This part turns on a welding arm's waist and carries its shoulder. Heights z are from the floor; the shoulder axis runs along y at z 885.

1. Waist bearing ring Ø295 at z 707: twelve M10 on Ø270.
2. Waist drive hub, spigot Ø58, at z 709: twelve M8 on Ø104, one 8 mm dowel.
3. Shoulder bearing ring Ø210 at y −44: twelve M8 on Ø187.
4. Shoulder gear housing, pilot Ø160, at y 70: twelve M8 on Ø207. The arm passes at y −85.
5. Stop dog at −163°, radius 172: two M10 (z 711), two 10 mm dowels (z 691), at ±9.5.
6. Stop posts Ø36 at x ±101, y −120, z 718, M10.
7. M12 switches at x ±95, z 790; cable gland at x −85, z 768; M8 eye on top.
8. Shield the fixed neck, Ø340, top z 672.
9. Grease both bearings from outside. Peak 1,100 N m. 25 yearly, hoisted.

Two large bearing seats at right angles, joined stiffly, call for one hollow casting. Iron suits it: stiffer than aluminium, and its weight lies near the waist axis, where it costs little drive torque. At 25 a year it is sand cast, parted on the waist axis with 1.5° of draft.

A round plate of 350 mm carries a round-topped upright, 250 mm wide. That leaves about 18 mm beside the Ø210 seat at the face. The core leaves side walls of 9 mm, but 20 mm behind both bolted shoulder faces, so that the M8 threads can run through. The core also reaches round the bearing's boss to save iron.

The rim hangs down to z 675, 3 mm above the neck and wider than it, which keeps falling spatter out. Grains that fly in level can still pass that gap, and only the bearing's own seals keep them from its rollers. So the pedestal must get a sheet steel ring, Ø320, welded on inside the neck and standing up to z 679: it laps the rim by 4 mm and clears the rim's Ø330 bore by 5 mm all round. A port in the rim faces the waist bearing's grease nipple, and a drilled way feeds the shoulder's. An M16 thread in each side of the upright takes a hoist ring.

The model, in CadQuery:

```python
"""Turret."""

import math
import cadquery as cq

PITCH = {3: 0.5, 4: 0.7, 5: 0.8, 6: 1, 8: 1.25, 10: 1.5, 12: 1.75, 16: 2}
TAP_DRILL = {3: 2.5, 4: 3.3, 5: 4.2, 6: 5, 8: 6.8, 10: 8.5, 12: 10.2, 16: 14}
WIDE_FIT = 0.1
WIDE_PILOT = 0.05
DOWEL = {3: 8, 5: 10, 6: 12, 8: 20, 10: 20}  # ISO 2338: diameter, length
DOWEL_ROOM, REAM_STOCK = 0.3, 0.2
LEAD_IN = 0.5
DRAFT = 1.5


class Bolts:
    def __init__(self, size, points):
        self.size = size
        self.points = points


def ring(size, pcd, count, start=0):
    turns = [math.radians(start + 360 * k / count) for k in range(count)]
    return Bolts(size, [(pcd / 2 * math.cos(a), pcd / 2 * math.sin(a)) for a in turns])


def grid(size, xs, ys):
    return Bolts(size, [(x, y) for x in xs for y in ys])


def centre(size):
    return Bolts(size, [(0, 0)])


SHOULDER_Z = 885


class BUFFER:
    stud = 10


class POST:  # under each of the shoulder's buffers
    seat = 37


class WAIST_DOG:
    angle = -163
    r = (172, 212)
    tapped = 17.5
    bolts = grid(10, (711,), (-9.5, 9.5))
    pins = grid(10, (691,), (-9.5, 9.5))


class GREASE_PORT:  # in the turret's skirt, in line with the waist bearing's nipple: 18.4 clear, for a coupler of 15
    d = 20
    angle = -58


GREASE_NIPPLE_D = 6  # thread, major diameter


class NIPPLE:
    thread = GREASE_NIPPLE_D
    tapped = 8


class WAIST_BEARING:
    od = 295
    w = 35
    outer = ring(10, 270, 12, 15)
    seat = od + WIDE_PILOT  # only at the waist does the outer ring centre the gear


class SHOULDER_BEARING:
    od = 210
    w = 25
    outer = ring(8, 187, 12)
    seat = od + WIDE_FIT


class MAIN_GEAR:
    pilot = 160
    mount = ring(8, 207, 12, 15)


class TURRET:
    d = 350
    low = 675
    rim = 724
    step_d = 300
    step = 738
    blend = 4
    skirt = 330
    ceiling = 702
    pad = 707
    relief = 245
    floor = 709
    edge = 6
    w = 250
    near = -80
    far = 68
    far_pad = 70
    pad_d = 232
    wall = 9
    room = (-24, 50)
    room_low = 730
    pocket = (-68, 822)
    boss = 238
    relief_d = 165
    posts = grid(BUFFER.stud, (-101, 101), (-120,))
    post_seat = 718
    switch = (95, 790)
    gland = (-85, 768)


class LIFT:  # a swivel hoist ring goes in each side
    thread = 16
    at = (-18, 828)
    depth = 24
    tapped = 28
    boss = 34


WAIST_FLANGE = ring(8, 104, 12, 15)


class ARM:
    inner = -85


class WAIST_SHAFT:
    spigot = 58
    pins = ring(8, 104, 1)


class SHOULDER_SHAFT:
    t = 16


SHAFT_SPIGOT = 4
SHOULDER_SEAT = ARM.inner + SHOULDER_SHAFT.t + SHOULDER_BEARING.w


class SWITCH_12:
    d = 12


class EYE:
    stud = 8


def axial(x=0, way=1, y=0, z=0):
    """A frame whose z runs along +x or -x, with its own x up."""
    return cq.Location(cq.Plane((x, y, z), (0, 0, 1), (way, 0, 0)))


def lateral(y=0, way=1, x=0, z=0):
    """A frame whose z runs along +y or -y, with its own x up."""
    return cq.Location(cq.Plane((x, y, z), (0, 0, 1), (0, way, 0)))


HERE, FLIP = cq.Location(), cq.Location((0, 0, 0), (1, 0, 0), 180)


def cone(d_start, d_end, start, end, at=HERE):
    frame = at * cq.Location((0, 0, start)) * (FLIP if end < start else HERE)
    return cq.Solid.makeCone(d_start / 2, d_end / 2, abs(end - start)).moved(frame)


def holes(body, points, d, start, end, at=HERE):
    plane = cq.Plane(at * cq.Location((0, 0, start)))
    return body.cut(cq.Workplane(plane).pushPoints(points).circle(d / 2).extrude(end - start))


def bore(body, d, start, end, at=HERE, lead=True):
    """A bore on the frame's axis, with a lead-in where it starts."""
    body = holes(body, [(0, 0)], d, start, end, at)
    if lead:
        body = body.cut(cone(d + 2 * LEAD_IN, d, start, start + math.copysign(LEAD_IN, end - start), at))
    return body


def tapped(body, bolts, start, end, at=HERE, blind=True):
    """Threads from start to end; a blind hole is drilled three pitches further."""
    body = holes(body, bolts.points, bolts.size, start, end, at)
    if blind:
        body = holes(body, bolts.points, TAP_DRILL[bolts.size], end, end + math.copysign(3 * PITCH[bolts.size], end - start), at)
    return body


def dowel_depth(pins):
    return DOWEL[pins.size] / 2 + DOWEL_ROOM


def reamed(body, pins, z, way, at=HERE):
    """Blind holes for half of each dowel, from the face at z into the side that way names."""
    depth = dowel_depth(pins)
    body = holes(body, pins.points, pins.size, z - way / 2, z + way * depth, at)
    return holes(body, pins.points, pins.size - REAM_STOCK, z, z + way * (depth + 1), at)


def grease_way(body, at, depth):
    body = tapped(body, centre(NIPPLE.thread), 1, -NIPPLE.tapped, at, blind=False)
    return holes(body, [(0, 0)], TAP_DRILL[NIPPLE.thread], 0, -depth, at)


def drafted(outline, end):
    """The outline, on a parting at y = 0, drawn out to end with draft."""
    inset = abs(end) * math.tan(math.radians(DRAFT))
    return cq.Workplane("XZ").placeSketch(outline(0), outline(inset).moved(cq.Location((0, 0, -end)))).loft()


def drafted_side(x, y, z, parting=0):
    """A frame on a cast wall that stands at x on the parting, with its z outward."""
    way = math.copysign(1, x)
    foot = (x - way * abs(y - parting) * math.tan(math.radians(DRAFT)), y, z)
    return cq.Location(foot, (0, 0, 1), way * math.copysign(DRAFT, y - parting)) * axial(way=way)


def pad(d, start, end, at):
    """A cast boss, d across at its end and wider toward its root."""
    return cone(d + 0.2 * abs(end - start), d, start, end, at)


SHOULDER_AXIS = lateral(z=SHOULDER_Z)
TURRET_PLUG = cq.Location((0, 0, 0), (0, 0, 1), GREASE_PORT.angle) * axial(TURRET.d / 2, z=TURRET.pad - WAIST_BEARING.w / 2)
TURRET_SWITCHES = [(way * TURRET.switch[0], TURRET.switch[1]) for way in (1, -1)]  # overtravel in front, zero behind
TURRET_DOG = cq.Location((0, 0, 0), (0, 0, 1), WAIST_DOG.angle) * axial(WAIST_DOG.r[0])
TURRET_LIFTS = [drafted_side(way * TURRET.w / 2, *LIFT.at) for way in (1, -1)]
SHOULDER_NIPPLE = drafted_side(-TURRET.w / 2, SHOULDER_SEAT - SHOULDER_BEARING.w / 2, SHOULDER_Z)
TURRET_EYE = cq.Location((0, -20, SHOULDER_Z + TURRET.w / 2 - 20 * math.tan(math.radians(DRAFT))), (1, 0, 0), DRAFT)


def upright_outline(inset, low, draft):
    half = TURRET.w / 2 - inset - draft
    foot = low + draft
    corner = 8 - draft
    outline = (
        cq.Workplane("XY")
        .moveTo(half, SHOULDER_Z)
        .lineTo(half, foot + corner)
        .tangentArcPoint((half - corner, foot), relative=False)
        .lineTo(corner - half, foot)
        .tangentArcPoint((-half, foot + corner), relative=False)
        .lineTo(-half, SHOULDER_Z)
        .threePointArc((0, SHOULDER_Z + half), (half, SHOULDER_Z))
        .close()
    )
    return cq.Sketch().face(outline.val())


def upright(inset, low, near, far, edge):
    """The upright's outline, drawn out to both sides with draft and rounded edges."""
    def outline(draft):
        return upright_outline(inset, low, draft)

    block = drafted(outline, far).union(drafted(outline, near))
    return block.faces("<Y or >Y").edges().fillet(edge)


def roofed(d, low, ridge):
    """A disc whose top falls away from the parting, for draft."""
    above = (
        cq.Workplane("XY")
        .box(2 * d, 2 * d, 2 * d, centered=(True, True, False))
        .rotate((0, 0, 0), (1, 0, 0), DRAFT)
        .translate((0, 0, ridge))
    )
    behind = cq.Workplane("XY", origin=(0, 0, low - 1)).box(2 * d, d, 2 * d, centered=(True, False, False))
    half = (
        cq.Workplane("XY", origin=(0, 0, low))
        .circle(d / 2)
        .extrude(ridge + d - low)
        .cut(above)
        .faces(">Z")
        .edges()
        .fillet(TURRET.blend)
        .cut(behind)
    )
    return half.union(half.mirror("XZ"))


def turret_body():
    t = TURRET
    body = (
        roofed(t.d, t.low, t.rim)
        .union(roofed(t.step_d, t.low + 1, t.step))
        .union(upright(0, t.pad, t.near, t.far, t.edge))
    )
    root = cq.selectors.BoxSelector((-t.w / 2 - 1, t.near - 1, t.rim), (t.w / 2 + 1, t.far + 1, t.step + 1), boundingbox=True)
    body = body.edges(root).fillet(t.blend)
    return body.union(pad(t.pad_d, t.far - 1, t.far_pad, SHOULDER_AXIS))


def pocket_outline(draft):
    t = TURRET
    width, height = t.w - 2 * t.wall - 6, t.pocket[1] - t.room_low
    return (
        cq.Sketch()
        .push([(0, t.room_low + 3 + height / 2)])
        .rect(width - 2 * draft, height - 2 * draft)
        .reset()
        .push([(0, SHOULDER_Z)])
        .circle(t.boss / 2 + draft, mode="s")
        .reset()
        .vertices()
        .fillet(5 - draft)
        .reset()
    )


def turret_room():
    """The core: it reaches under the shoulder bearing's boss on both sides."""
    t = TURRET
    room = upright(t.wall, t.room_low, *t.room, 5).union(drafted(pocket_outline, t.pocket[0]))
    for at in TURRET_LIFTS:
        room = room.cut(cone(LIFT.boss + 6, LIFT.boss, 0, -LIFT.depth, at))
    return room


t = TURRET
turret = turret_body().faces("|Y").faces(">Y").edges().chamfer(LEAD_IN)  # the rim of the pad
turret = turret.cut(turret_room())
turret = bore(turret, t.skirt, t.low, t.ceiling, lead=False)
turret = bore(turret, WAIST_BEARING.seat, t.ceiling, t.pad)
turret = bore(turret, t.relief, t.pad, t.floor, lead=False)
turret = bore(turret, WAIST_SHAFT.spigot, t.floor, t.floor + SHAFT_SPIGOT + 1)
turret = tapped(turret, WAIST_BEARING.outer, t.pad, t.pad + 18)
turret = tapped(turret, WAIST_FLANGE, t.floor, t.floor + 17)
turret = reamed(turret, WAIST_SHAFT.pins, t.floor, 1)
turret = bore(turret, SHOULDER_BEARING.seat, t.near, SHOULDER_SEAT, SHOULDER_AXIS)
turret = bore(turret, t.relief_d, SHOULDER_SEAT, 0, SHOULDER_AXIS, lead=False)
turret = tapped(turret, SHOULDER_BEARING.outer, SHOULDER_SEAT, t.room[0], SHOULDER_AXIS, blind=False)
turret = bore(turret, MAIN_GEAR.pilot, t.far_pad, 0, SHOULDER_AXIS)
turret = tapped(turret, MAIN_GEAR.mount, t.far_pad, t.room[1], SHOULDER_AXIS, blind=False)
turret = holes(turret, t.posts.points, POST.seat, t.step + 10, t.post_seat)
turret = tapped(turret, t.posts, t.post_seat, t.ceiling - 2, blind=False)
for x, z in TURRET_SWITCHES:
    turret = holes(turret, [(0, 0)], SWITCH_12.d, t.near, t.pocket[0], lateral(x=x, z=z))  # M12 x 1
turret = holes(turret, [(0, 0)], GREASE_PORT.d, 1, -t.wall - 4, TURRET_PLUG)  # M20 x 1.5
turret = grease_way(turret, SHOULDER_NIPPLE, (t.w - SHOULDER_BEARING.od) / 2)
turret = holes(turret, [(0, 0)], 12, t.far_pad, 0, lateral(x=t.gland[0], z=t.gland[1]))  # M12 x 1.5
dog_plane = cq.Plane(TURRET_DOG * cq.Location((t.ceiling, 0, 0)))
turret = turret.cut(cq.Workplane(dog_plane).box(t.w / 2, t.w / 2, t.wall, centered=(True, True, False)))  # the dog's flat
turret = tapped(turret, WAIST_DOG.bolts, 0, -WAIST_DOG.tapped, TURRET_DOG)
turret = reamed(turret, WAIST_DOG.pins, 0, -1, TURRET_DOG)  # not blind: the rim is 7 mm thick here, and they run through it
for at in TURRET_LIFTS:
    turret = tapped(turret, centre(LIFT.thread), 1, -LIFT.tapped, at)
turret = tapped(turret, centre(EYE.stud), 1, -TURRET.wall - 2, TURRET_EYE, blind=False)

result = turret
```
